A circuit board that switches fog modules and a pump rides on top of a disinfectant tank. It needs a housing, open at the top for a separate gasketed lid.

- Board: 110 x 170 mm, 1.6 thick, with holes on a 100 x 160 mm pattern. It loses about 1 W and goes in from above.
- Ten leads, 3 to 8 mm thick, leave through one long side with their plugs already on. A bought split entry, 180 x 30 mm, seals them. It needs a window of 150 x 16 mm and two 3.5 mm tapping screws 166 mm apart.
- The tank's lid is 6 mm plastic; 4.2 mm tapping screws come up through it on a 90 x 184 mm pattern.
- The lid's foam gasket needs a flat seat and even pressure all round.
- Fog, splashes and low-pressure washing.
- Footprint up to 165 x 240 mm, height up to 80 mm.
- 50 a year.

A bought enclosure would need a long window milled and its posts moved, so at 50 a year I print the box in PA12 with everything in place. One watt needs no vents for cooling. But a sealed box without any vent can't even out its pressure: a wash that cools the air inside from 30 to 10 °C lowers it by 20/303, about 7 kPa, which can draw water in past gasket and leads. So a 12.5 mm hole in the middle of a short wall, 40 mm up, takes an M12 membrane vent with O-ring and lock nut. There the nut, up to 22 mm over its corners, stays clear of the lid's post, which starts 52 mm up.

It is 150 x 220 x 66 mm with 2 mm walls. At the top the wall turns inward into a rim 14 mm wide and 3 mm thick, which gives the gasket its seat and still leaves a 122 x 192 mm mouth for the board. Eight posts under the rim take the lid's screws at corners and mid-sides, so the gasket is pressed evenly.

The board stands on four posts, 12 mm up from the underside and so 10 mm over the floor, clear of any water there. The window is centred 19 mm up, about level with the plugs, with a screw boss at each end inside the wall.

Four blind bosses, 14 mm high, take the screws from the tank's lid. Their holes stop at 12 mm, so no fixing opens a way in.

The part in FreeCAD (millimetres):

```python
"""Driver box."""

import FreeCAD as App
import Part
from FreeCAD import Vector

SIDES = (1, -1)  # the two signs, along x or y
PILOT = {2.9: 2.2, 3.5: 2.7, 4.2: 3.3}  # for tapping screws in plastics
FOG_BOARD = (110, 170)
BOARD_EDGE = 5
PRINT_WALL = 2
BOX_X = (-405, -255)
BOX_Y = (-15, 205)
BOX_H = 66
BOX_POST = 7
BOX_LEAD_Z = 19
LEAD_WINDOW = (150, 16)
LEAD_SCREW_Y = 83
BOX_VENT = (12.5, 40)  # hole for an M12 membrane vent: diameter, height of its middle

X, Y, Z = Vector(1, 0, 0), Vector(0, 1, 0), Vector(0, 0, 1)


def corners(x, y, z=0.0):
    return [Vector(a * x, b * y, z) for a in SIDES for b in SIDES]


def posts(places, d, height, axis=Z):
    return [Part.makeCylinder(d / 2, height, place, axis) for place in places]


def holes(places, d, depth, axis=Z, over=1):
    """Holes that go in from each place, against the axis."""
    return posts([place - axis * depth for place in places], d, depth + over, axis)


def slab(length, width, radius, z0, z1):
    block = Part.makeBox(length, width, z1 - z0, Vector(-length / 2, -width / 2, z0))
    upright = [e for e in block.Edges if e.BoundBox.XLength < 0.001 and e.BoundBox.YLength < 0.001]
    return block.makeFillet(radius, upright)


def slot(length, width, x0, x1, z):
    """A slot along y, with its middle at height z, from x0 to x1."""
    r = width / 2
    y = length / 2 - r
    outline = Part.Wire([
        Part.LineSegment(Vector(x0, -y, z - r), Vector(x0, y, z - r)).toShape(),
        Part.Arc(Vector(x0, y, z - r), Vector(x0, y + r, z), Vector(x0, y, z + r)).toShape(),
        Part.LineSegment(Vector(x0, y, z + r), Vector(x0, -y, z + r)).toShape(),
        Part.Arc(Vector(x0, -y, z + r), Vector(x0, -y - r, z), Vector(x0, -y, z - r)).toShape(),
    ])
    return Part.Face(outline).extrude(Vector(x1 - x0, 0, 0))


BOX = (BOX_X[1] - BOX_X[0], BOX_Y[1] - BOX_Y[0])
BOX_POSTS = [Vector(a * (BOX[0] / 2 - BOX_POST), b * (BOX[1] / 2 - BOX_POST), 0) for a in (-1, 0, 1) for b in (-1, 0, 1) if a or b]
BOX_FEET = corners(45, 92)


def board_holes(size, z=0.0):
    return corners(size[0] / 2 - BOARD_EDGE, size[1] / 2 - BOARD_EDGE, z)


BOX_MOUTH, FOG_BOARD_Z = [size - 4 * BOX_POST for size in BOX], 12
LEAD_SCREWS = [Vector(BOX[0] / 2, s * LEAD_SCREW_Y, BOX_LEAD_Z) for s in SIDES]

w = PRINT_WALL
box = slab(*BOX, 6, 0, BOX_H)
box = box.cut(slab(BOX[0] - 2 * w, BOX[1] - 2 * w, 6 - w, w, BOX_H - 3))
box = box.cut(slab(*BOX_MOUTH, 6, w, BOX_H))

box = box.multiFuse(
    posts([at + Z * (BOX_H - 14) for at in BOX_POSTS], 2 * BOX_POST - 3, 14)
    + posts(BOX_FEET, 10, 14)
    + posts(board_holes(FOG_BOARD), 7, FOG_BOARD_Z)
    + posts([at - X * 12 for at in LEAD_SCREWS], 9, 11, X)
).removeSplitter()

box = box.cut(
    holes([at + Z * BOX_H for at in BOX_POSTS], PILOT[3.5], 12)
    + holes(BOX_FEET, PILOT[4.2], 12, Z * -1)
    + holes(board_holes(FOG_BOARD, FOG_BOARD_Z), PILOT[2.9], 9.5)
    + [slot(*LEAD_WINDOW, BOX[0] / 2 - w - 1, BOX[0] / 2 + 1, BOX_LEAD_Z)]
    + holes(LEAD_SCREWS, PILOT[3.5], 10.5, X)
    + holes([Vector(0, -BOX[1] / 2, BOX_VENT[1])], BOX_VENT[0], w + 1, Y * -1)  # evens out the pressure when a wash cools the box
)

result = box.removeSplitter()
Part.show(result)
```
